Two servos of a crawling robot are held apart by one rod with a ball link at each end. Design the rod between the links.

- Datum: the centre of the first ball. The second ball's centre is 106.3 mm away in a straight line, and nothing stands between them.
- Each link has an M2 thread in nylon. Its mouth is 18 mm from its ball's centre, and the thread is 8 mm deep.
- At least 5 mm of thread must be engaged at each end, and the length must be adjustable by a few millimetres at assembly.
- Push or pull: 50 N when a servo stalls.
- People lift the robot by this rod. A side pull of 10 N at mid-length must leave it straight.
- Indoor use, handled often, no paint or oil.
- Ten a year.

The links fix the thread at M2, so the simplest rod is plain 2 mm wire, cut to length and threaded at both ends.

The side pull settles the material. 10 N at the middle of 106.3 mm gives 266 N mm, and divided by a section modulus of 0.785 mm³ that is 340 MPa. Soft wire would stay bent. Full-hard 301 stainless yields at 965 MPa and needs no coating.

The push is easier. With both ends free to swivel, the wire buckles at about 9.87 x 190,000 x 0.785 / 106.3² = 130 N, against 50 N.

The link mouths are 70.3 mm apart. A wire of 81 mm leaves 10.7 mm to share, so each end engages more than 5 mm. Each thread is 8 mm long, which leaves over 2 mm at each end for shortening the rod. Both tips have a 0.2 mm chamfer to start the thread.

The model, in build123d:

```python
"""Rod AB. The origin is the wire's first tip, 12.5 mm from the first ball's centre; the wire runs along +x toward the second ball."""

import functools
import math
from typing import NamedTuple
from build123d import *

CASE_L, CASE_W, CASE_R = 40.4, 20, 1
OUTPUT_END = 10.1
MOTOR_END, CASE_MID = OUTPUT_END - CASE_L, OUTPUT_END - CASE_L / 2
SHOULDER_Z, CROWN_Z, COLLAR_Z = 34, 36.2, 37.2
CROWN_W, CROWN_END, COLLAR_D = 17, -25, 13
SLOPE_Z = 32  # where the sloped cover meets the motor end
LABEL_X, LABEL_L, LABEL_W, LABEL_DEPTH = -18, 10, 15, 0.2
SEAMS_Z, SEAM = (3, 23), 0.25
EAR_Z, EAR_T, EAR_SPAN, EAR_W = 26.7, 2.5, 54.5, 19
EAR_PITCH_X, EAR_PITCH_Y, EAR_HOLE = 49.5, 10, 4.4
EAR_SLIT, EAR_MOUTH = 1, 3.4
RIB_T, RIB_L, RIB_H = 1.4, 6, 2
CASE_SCREW_X, CASE_SCREW_Y = 36, 15.6  # pitches
CASE_SCREW_D, CASE_SCREW_L, CASE_SCREW_HEAD, CASE_SCREW_HEAD_H = 1.6, 30, 3.2, 1.3
LEAD_Z, GROMMET_L, GROMMET_W, GROMMET_H = 4, 3, 6, 3.4
SPLINE_D = 5.9
JOURNAL_L = 6
JOURNAL_PLAY = 0.06
HORN_TOP = 42.8
HORN_T = 2
SMALL_DISC_HOLES = (8.5,)
LARGE_DISC_HOLES = (15,)
STAR_HOLES, ARM_HOLES, CROSS_HOLES = (8.5, 12.5), (9, 13, 17), (11, 15)
WHEEL_HOLES = (10,)
HORNS = {
    "A": ("Small disc horn", 4, SMALL_DISC_HOLES),
    "B": ("Star horn", 6, STAR_HOLES),
    "C": ("Large disc horn", 5, LARGE_DISC_HOLES),
    "D": ("Arm horn", 2, ARM_HOLES),
    "E": ("Wheel horn", 6, WHEEL_HOLES),
    "F": ("Cross horn", 4, CROSS_HOLES),
}
PAD_T, PAD_L, PAD_W, PAD_LOBES, PAD_R = 2, 18, 19.5, 3, 1
PAD_OVERHANG = 3
ROD_D = 2
ROD_ENGAGED = 5.5
ROD_CHAMFER = 0.2
BEND_R, FIRST_BEND = 5, 36
CLEVIS_REACH = 28
FORK_REACH = 19
LINK_REACH = 18
BALL_W = 4.6
SEAT_H = 1.8
BALL_RISE = SEAT_H + BALL_W / 2
STANCE = {
    "A": (-138, 1, 129, -14, 12, 95),
    "B": (-36, 87, 81, 21, 5, 173),
    "C": (128, 35, -52, -6, -4, 58),
    "D": (120, -107, 79, 11, -26, 24),
    "E": (-48, -53, 166, 5, -67, 58),
    "F": (-6, -13, 74, 3, -10, -13),
}
SCREW_TOP = "ACE"  # the make with screws in its top cover; the others have a sloped cover
PAD_AT_OUTPUT = "AC"
FRONT_KNEE, LOW_KNEE, REAR_KNEE = (4, -113, 15), (17, -104, 5), (23, 76, 37)
KINKS = {"CD": Vector(120, -24, 43), "FD": Vector(9, -74, 22), "FC": Vector(-4, 45, 30), "tow": Vector(165, 62, 42)}
TRAILER_AT, TRAILER_HEADING = (193, 122), -32
STUD_PITCH = 8
HITCH_X, HITCH_OUT = 3 * STUD_PITCH, 7.2  # a ball link stands in the beam's hole with its eye level, so that the trailer swings on both wheels
TYRE_D = 30.4
MIN_Z = (Align.CENTER, Align.CENTER, Align.MIN)
MAX_Z = (Align.CENTER, Align.CENTER, Align.MAX)


def case_screw_spots():
    return [(CASE_MID + i * CASE_SCREW_X / 2, j * CASE_SCREW_Y / 2) for i in (-1, 1) for j in (-1, 1)]


@functools.cache
def servo_case(screw_top):
    with BuildPart() as case:
        with BuildSketch():
            with Locations((CASE_MID, 0)):
                RectangleRounded(CASE_L, CASE_W, CASE_R)
        extrude(amount=SHOULDER_Z)
        chamfer(case.edges().group_by(Axis.Z)[0] + case.edges().group_by(Axis.Z)[-1], SEAM)
        with BuildSketch(Plane.XY.offset(SHOULDER_Z)):  # crown over the gears
            Circle(CROWN_W / 2)
            with Locations((CROWN_END / 2, 0)):
                Rectangle(-CROWN_END, CROWN_W)
        extrude(amount=CROWN_Z - SHOULDER_Z)
        chamfer(case.edges().group_by(Axis.Z)[-1], 2 * SEAM)
        if not screw_top:
            with BuildSketch(Plane.XZ):  # slope
                Polygon((MOTOR_END, SLOPE_Z), (CROWN_END + CASE_R, CROWN_Z), (MOTOR_END, CROWN_Z), align=None)
            extrude(amount=CASE_W, both=True, mode=Mode.SUBTRACT)
        with Locations((0, 0, CROWN_Z)):
            Cylinder(COLLAR_D / 2, COLLAR_Z - CROWN_Z, align=MIN_Z)
        with BuildSketch(Plane.XY.offset(CROWN_Z)):  # recess for the type label
            with Locations((LABEL_X, 0)):
                RectangleRounded(LABEL_L, LABEL_W, CASE_R)
        extrude(amount=-LABEL_DEPTH, mode=Mode.SUBTRACT)
        for z in SEAMS_Z:
            with BuildSketch(Plane.XY.offset(z)):
                with Locations((CASE_MID, 0)):
                    Rectangle(CASE_L + 1, CASE_W + 1)
                    RectangleRounded(CASE_L - 2 * SEAM, CASE_W - 2 * SEAM, CASE_R - SEAM, mode=Mode.SUBTRACT)
            extrude(amount=SEAM, mode=Mode.SUBTRACT)
        with BuildSketch(Plane.XY.offset(EAR_Z)):  # ears
            with Locations((CASE_MID, 0)):
                RectangleRounded(EAR_SPAN, EAR_W, CASE_R)
                with GridLocations(EAR_PITCH_X, EAR_PITCH_Y, 2, 2):
                    Circle(EAR_HOLE / 2, mode=Mode.SUBTRACT)
                with GridLocations(EAR_SPAN, EAR_PITCH_Y, 2, 2):
                    Rectangle(EAR_HOLE, EAR_SLIT if screw_top else EAR_MOUTH, mode=Mode.SUBTRACT)
        extrude(amount=EAR_T)
        if not screw_top:
            with BuildSketch(Plane.XZ):  # ribs on the ears
                with Locations((CASE_MID, EAR_Z + EAR_T)):
                    Trapezoid(CASE_L + 2 * RIB_L, RIB_H, math.degrees(math.atan2(RIB_H, RIB_L)), align=(Align.CENTER, Align.MIN))
            extrude(amount=RIB_T / 2, both=True)
        with BuildSketch(Plane.YZ.offset(OUTPUT_END - CASE_R)):  # lead grommet
            with Locations((0, LEAD_Z)):
                RectangleRounded(GROMMET_W, GROMMET_H, CASE_R)
        extrude(amount=GROMMET_L + CASE_R)
        with Locations(*case_screw_places(screw_top)):
            Cylinder(CASE_SCREW_HEAD / 2 + 0.1, 2 * CASE_SCREW_HEAD_H, align=MIN_Z, mode=Mode.SUBTRACT)
            Cylinder(CASE_SCREW_D / 2, CASE_SCREW_L + 0.8, align=MAX_Z, mode=Mode.SUBTRACT)
        with Locations((0, 0, COLLAR_Z)):
            Hole((SPLINE_D + JOURNAL_PLAY) / 2, JOURNAL_L)
    return case.part


def case_screw_places(screw_top):
    seat = Pos(0, 0, SHOULDER_Z - 1) if screw_top else Pos(0, 0, CASE_SCREW_HEAD_H) * Rot(180, 0, 0)
    return [Pos(x, y) * seat for x, y in case_screw_spots()]


@functools.cache
def make_grip_pad():
    lobe = PAD_W / PAD_LOBES
    lobe_x = -CASE_L / 2 - PAD_OVERHANG + lobe / 2
    with BuildPart() as pad:
        with BuildSketch() as outline:
            with Locations((lobe_x, 0)):
                Rectangle(PAD_L - lobe / 2, PAD_W, align=(Align.MIN, Align.CENTER))
                with GridLocations(0, lobe - PAD_R / 2, 1, PAD_LOBES):
                    Circle((lobe + PAD_R) / 2)
            fillet([v for v in outline.vertices() if abs(v.X - lobe_x) > PAD_R and abs(v.Y) > PAD_R], PAD_R)
        extrude(amount=-PAD_T)
    return pad.part


def pad_place(servo):
    return Pos(CASE_MID, 0) * Rot(0, 0, 180 * (servo in PAD_AT_OUTPUT))


@functools.cache
def servo_place(servo):
    """Each servo leans as its rods hold it, and stands on its lowest corner."""
    x, y, heading, pitch, roll, _ = STANCE[servo]
    lean = Rot(0, 0, heading) * Rot(0, pitch, 0) * Rot(roll, 0, 0)
    feet = (lean * pad_place(servo) * make_grip_pad(), lean * servo_case(servo in SCREW_TOP))
    return Pos(x, y, -min(foot.bounding_box().min.Z for foot in feet)) * lean


def output_place(servo):
    return servo_place(servo) * Rot(0, 0, STANCE[servo][5])


def point(place, x=0.0, y=0.0, z=0.0):
    return (place * Pos(x, y, z)).position


TRAILER = Pos(*TRAILER_AT, TYRE_D / 2) * Rot(0, 0, TRAILER_HEADING)
HITCH = TRAILER * Pos(HITCH_X, -HITCH_OUT) * Rot(0, 0, 90)


class End(NamedTuple):
    fitting: str  # the piece that is screwed onto the rod
    on: str  # the body that it pivots on
    place: Location  # the pivot, with its axis along z


def on_horn(servo, arm=0, hole=-1):
    _, arms, holes = HORNS[servo]
    return End("Clevis", f"horn {servo}", output_place(servo) * Rot(0, 0, 360 * arm / arms) * Pos(holes[hole], 0, HORN_TOP - HORN_T / 2))


def on_ear(servo, end, side, under=False):
    """A ball on an ear: end 1 is the output end, -1 the motor end; z points away from the ear."""
    hole = Pos(CASE_MID + end * EAR_PITCH_X / 2, side * EAR_PITCH_Y / 2, EAR_Z + EAR_T / 2)
    return End("Ball link", f"servo {servo}", servo_place(servo) * hole * Rot(180 * under, 0, 0) * Pos(0, 0, EAR_T / 2 + BALL_RISE))


def cranked(end, toward):
    """A clevis and the bend behind it: the rod leaves in the horn's plane, so that the pin stands square in its hole."""
    aim = point(end.place.inverse(), *toward)
    return end, point(end.place, *Vector(aim.X, aim.Y).normalized() * FIRST_BEND)


TOW_END = on_horn("C", arm=1)
HITCH_BEND = HITCH.position + (TOW_END.place.position - HITCH.position).normalized() * FIRST_BEND
RODS = {
    "AB": (on_ear("A", 1, -1), on_ear("B", -1, 1)),  # at B the ball stands in the nearer hole, where its link clears the ear
    "AE": (on_horn("A"), on_ear("E", 1, -1)),
    "FA": (on_horn("F", hole=0), on_ear("A", -1, -1)),
    "CB": (*cranked(on_horn("C", arm=2), on_horn("B").place.position), on_horn("B")),
    "CD": (*cranked(on_horn("C"), KINKS["CD"]), KINKS["CD"], on_ear("D", 1, -1)),  # the ball stands on top of the ear, where it cannot bind
    "DE": (*cranked(on_horn("D"), FRONT_KNEE), End("White fork", "rod ED", Pos(*FRONT_KNEE))),
    "ED": (on_horn("E"), End("Ball link", "rod DE", Pos(*FRONT_KNEE))),
    "DF": (on_horn("D", arm=1), End("Ball link", "rod FD", Pos(*LOW_KNEE))),
    "FD": (on_ear("F", -1, 1, under=True), KINKS["FD"], End("Wide clevis", "rod DF", Pos(*LOW_KNEE))),
    "FC": (on_ear("F", 1, 1, under=True), KINKS["FC"], End("Ball link", "rod CF", Pos(*REAR_KNEE))),  # the ball under the ear
    "CF": (on_ear("C", -1, -1), End("Wide clevis", "rod FC", Pos(*REAR_KNEE))),
    "tow": (*cranked(TOW_END, KINKS["tow"]), HITCH_BEND, End("Wide clevis", "trailer", HITCH)),
}
REACH = {"Clevis": CLEVIS_REACH, "Wide clevis": CLEVIS_REACH, "White fork": FORK_REACH, "Ball link": LINK_REACH}


def rod_line(name):
    first, *bends, last = RODS[name]
    return [first.place.position, *bends, last.place.position]


def leg(name, end):
    """The direction in which a rod leaves its first (0) or last (-1) pivot."""
    line = rod_line(name)[:: 1 if end == 0 else -1]
    return (line[1] - line[0]).normalized()


def frame(origin, x, near_z):
    return Plane(origin, x_dir=x, z_dir=near_z - x * near_z.dot(x)).location


def rod_place(name):
    line, along = rod_line(name), leg(name, 0)
    start = line[0] + along * (REACH[RODS[name][0].fitting] - ROD_ENGAGED)
    return frame(start, along, along.cross(line[2] - line[1]) if len(line) > 2 else Vector(0, 0, 1))


@functools.cache
def rod_path(name):
    """The wire's centre line in its own coordinates. It is cut to whole millimetres; the last thread takes up the rest."""
    _, *bends, last = rod_line(name)
    last += leg(name, -1) * (REACH[RODS[name][-1].fitting] - ROD_ENGAGED)
    corners = [point(rod_place(name).inverse(), *p) for p in (*bends, last)]
    here, edges = Vector(), []
    for corner, beyond in zip(corners, corners[1:]):
        into, out = (corner - here).normalized(), (beyond - corner).normalized()
        setback = BEND_R * math.tan(math.radians(into.get_angle(out)) / 2)
        edges += [Edge.make_line(here, corner - into * setback), Edge.make_tangent_arc(corner - into * setback, into, corner + out * setback)]
        here = corner + out * setback
    bent, rest = sum(edge.length for edge in edges), corners[-1] - here
    return [*edges, Edge.make_line(here, here + rest.normalized() * (round(bent + rest.length) - bent))]


name = "AB"

path = rod_path(name)
with BuildPart() as rod:
    with BuildSketch(Plane.YZ):
        Circle(ROD_D / 2)
    sweep(path=Wire(path))
    chamfer(rod.faces().filter_by(GeomType.PLANE).edges(), ROD_CHAMFER)

result = rod.part
```
